In a spray chamber, this part separates acidic mist below from a motion stage above, and carries the stage. Axes from the cabinet's centre (x right, y rear), z from the floor; mm.

- Welded stainless walls: inner faces at x ±353.3 and y 368.8; front edges at y -445.5. The rear wall's ends are folded forward along the side walls, in to x ±352.1 and as far as y 355.
- The cabinet's front panel has its inner face at y -448.5.
- The stage's base, 600 x 445 (y -175 to 270), stands at z 1,260. M6 screws enter it from below at (±285, ±160).
- M5 screw heads, 8.5 across, project under it at (234 and 278; 223 and 239) and (241 and 271; -109).
- A hanging head sweeps x ±130, y -145 to 95.
- The base is a 10 mm aluminium plate, open at x ±140, y -152 to 100. A shutter on the stage, x ±152, covers this opening but for a slot of 280 x 49 round the head; it sweeps y -357 to 305 and reaches down to z 1,273. Clean air, drawn down through the slot at some 2 m/s, keeps the mist below.
- The door opening's top edge is at z 1,286; the front must lie above it.
- A lamp hangs at the front: M4 at (±210, -410), cable at (-335, -410).
- Stage load 142 N.
- Needed: 30 a year.

Stage height and door height conflict: the stage stands at 1,260 mm, but the front must clear 1,286. So the sheet steps up. A riser at y -375 leads to a sill whose top is at 1,292 mm, and the lamp hangs under it. All of it is one piece of 1.2 mm 304, laser-cut and folded, welded in and passivated.

Thin sheet can carry the stage because the stage's own base bridges the middle. Only 53 mm of sheet is free at each side: 71 N x 53 mm over 445 x 1.2²/6 = 107 mm³ is 35 MPa. Rims of 15 mm, folded up at sides and rear, give the welds a seat.

Riser and sill have no such rims. They end 2.4 mm short of each side wall, and the sill 3 mm short of the front panel; the notches at the rear corners leave openings of 3.6 x 15 mm. Mist could pass all of these, and the welds at the rims don't close them. So they are filled with neutral-cure silicone, which gives off no acid: at side walls and rear corners once the sheet is welded in and passivated, and at the front panel once the walls stand in the cabinet. To take the walls out again, the front bead must be cut.

The window is 280 x 252 mm, which passes the whole sweep. Holes of 8 mm leave the M6 screws room for adjustment, and six 12 mm holes clear the screw heads so that the base lies flat.

CAD program (FreeCAD, mm):

```python
"""Liner shelf. z = 0 is its underside, 1258.8 above the floor; x and y run from the cabinet's centre.
Silicone closes the gaps at the ends of riser and sill, at the front panel and at the rear corners, and is not drawn."""

import math
import FreeCAD as App
import Part
from FreeCAD import Vector

WIDTH = 800
DEPTH = 900
SKIN = 1.5  # panels; every bend has an inside radius of one thickness
SIDE = WIDTH / 2
FRONT = -DEPTH / 2
TUBE = 40
POST_X = SIDE - SKIN - TUBE / 2
FRAME_PLAY = 4
LINER_T = 1.2
LINER_RIM = 15
LINER_BACK = 370
LINER_GAP = 3
LINER_X, LINER_FRONT = POST_X - TUBE / 2 - FRAME_PLAY, FRONT + SKIN + LINER_GAP
SHELF_Z, RISER_Y, SILL_Z = 1260, -375, 1292  # top of the shelf, and of the sill that it steps up to over the mouth
LAMP_PORT = (-335, 1425)
LAMP_Y = -410
LAMP_SCREWS = 420
HOUSING_FEET = [(x, z) for x in (-22, 22) for z in (-36, -20)]
END_BLOCK_T = 14
END_BLOCK_SCREWS = 30
STAGE_SCREWS = (570, 320)
STAGE_HOLE = 8
STAGE_WINDOW_W, STAGE_WINDOW_Y = 280, (-152, 100)
Y_SCREW_X = 256
Y_HOUSING_Y = 203
Y_END_Z = 305
CLINCH = {3: (4.2, 6.3, 1.5), 4: (5.4, 7.9, 2), 6: (8.7, 11, 4)}  # shank, body, height
SMALL_GROMMET = 14
HEAD_HOLE = 12
X, Y, Z = Vector(1, 0, 0), Vector(0, 1, 0), Vector(0, 0, 1)


def corners(w, h, x=0, y=0):
    return [(x + i * w / 2, y + k * h / 2) for i in (-1, 1) for k in (-1, 1)]


def pair(pitch, middle=0):
    return [middle - pitch / 2, middle + pitch / 2]


def mid(span):
    return (span[0] + span[1]) / 2


def patch(xs, ys, radius=0):
    """A rectangle between two x and two y, as thick as the sheet."""
    plate = Part.makeBox(xs[1] - xs[0], ys[1] - ys[0], LINER_T, Vector(xs[0], ys[0], 0))
    if radius:
        plate = plate.makeFillet(radius, [e for e in plate.Edges if e.BoundBox.ZLength > LINER_T / 2])
    return plate


def bored(d, depth, places):
    return [Part.makeCylinder(d / 2, depth, Vector(x, y, z - depth)) for x, y, z in places]


def flange(root, out, up, width, leg, t):
    """A bend and its straight leg. root: the middle of the bend's start, on the outer face; out: the way the sheet runs there; up: the side it turns to."""
    axis = out.cross(up)
    start = root - axis * (width / 2)
    c = math.sqrt(0.5)

    def at(u, v):
        return start + out * u + up * v

    section = Part.Wire([
        Part.Arc(at(0, 0), at(2 * t * c, 2 * t * (1 - c)), at(2 * t, 2 * t)).toShape(),
        Part.LineSegment(at(2 * t, 2 * t), at(2 * t, 2 * t + leg)).toShape(),
        Part.LineSegment(at(2 * t, 2 * t + leg), at(t, 2 * t + leg)).toShape(),
        Part.LineSegment(at(t, 2 * t + leg), at(t, 2 * t)).toShape(),
        Part.Arc(at(t, 2 * t), at(t * c, t * (2 - c)), at(0, t)).toShape(),
        Part.LineSegment(at(0, t), at(0, 0)).toShape(),
    ])
    return Part.Face(section).extrude(axis * width)


LINER_FLAT_W, LINER_FLAT_Y = 2 * (LINER_X - 3 * LINER_T), (LINER_FRONT, LINER_BACK - 3 * LINER_T)
SHELF_RIM_END = LINER_BACK - LINER_RIM - 1
LAMP_NUTS = [(x, LAMP_Y) for x in pair(LAMP_SCREWS)]
Y_DRIVE_FEET = HOUSING_FEET + [(x, Y_END_Z + END_BLOCK_T / 2) for x in pair(END_BLOCK_SCREWS)]
Y_DRIVE_SCREWS = [(Y_SCREW_X + x, Y_HOUSING_Y - z) for x, z in Y_DRIVE_FEET]

flat_y, rise = (RISER_Y + 2 * LINER_T, LINER_FLAT_Y[1]), SILL_Z - SHELF_Z + LINER_T

cuts = [patch(pair(STAGE_WINDOW_W), STAGE_WINDOW_Y, 10)]
cuts += bored(STAGE_HOLE, LINER_T, [(x, y, LINER_T) for x, y in corners(*STAGE_SCREWS)])
cuts += bored(HEAD_HOLE, LINER_T, [(x, y, LINER_T) for x, y in Y_DRIVE_SCREWS])
for x in pair(LINER_FLAT_W):  # the corners clear the flanges of the back
    cuts.append(patch(pair(4 * LINER_T, x), (SHELF_RIM_END, LINER_BACK)))
flat = patch(pair(LINER_FLAT_W), flat_y).cut(cuts)

flanges = []
for way in (X, X * -1):
    flanges.append(flange(way * (LINER_FLAT_W / 2) + Y * mid((flat_y[0], SHELF_RIM_END)), way, Z, SHELF_RIM_END - flat_y[0], LINER_RIM - 2 * LINER_T, LINER_T))
flanges.append(flange(Y * flat_y[1], Y, Z, LINER_FLAT_W - 4 * LINER_T, LINER_RIM - 2 * LINER_T, LINER_T))
flanges.append(flange(Y * flat_y[0], Y * -1, Z, LINER_FLAT_W, rise - 4 * LINER_T, LINER_T))
flanges.append(flange(Y * (RISER_Y + LINER_T) + Z * (rise - 2 * LINER_T), Z, Y * -1, LINER_FLAT_W, RISER_Y - LINER_T - LINER_FRONT, LINER_T))
shelf = flat.multiFuse(flanges).removeSplitter()

shelf = shelf.cut(
    bored(CLINCH[4][0], LINER_T, [(x, y, rise) for x, y in LAMP_NUTS])
    + bored(SMALL_GROMMET, LINER_T, [(LAMP_PORT[0], LAMP_Y, rise)])
)

result = shelf
Part.show(result)
```
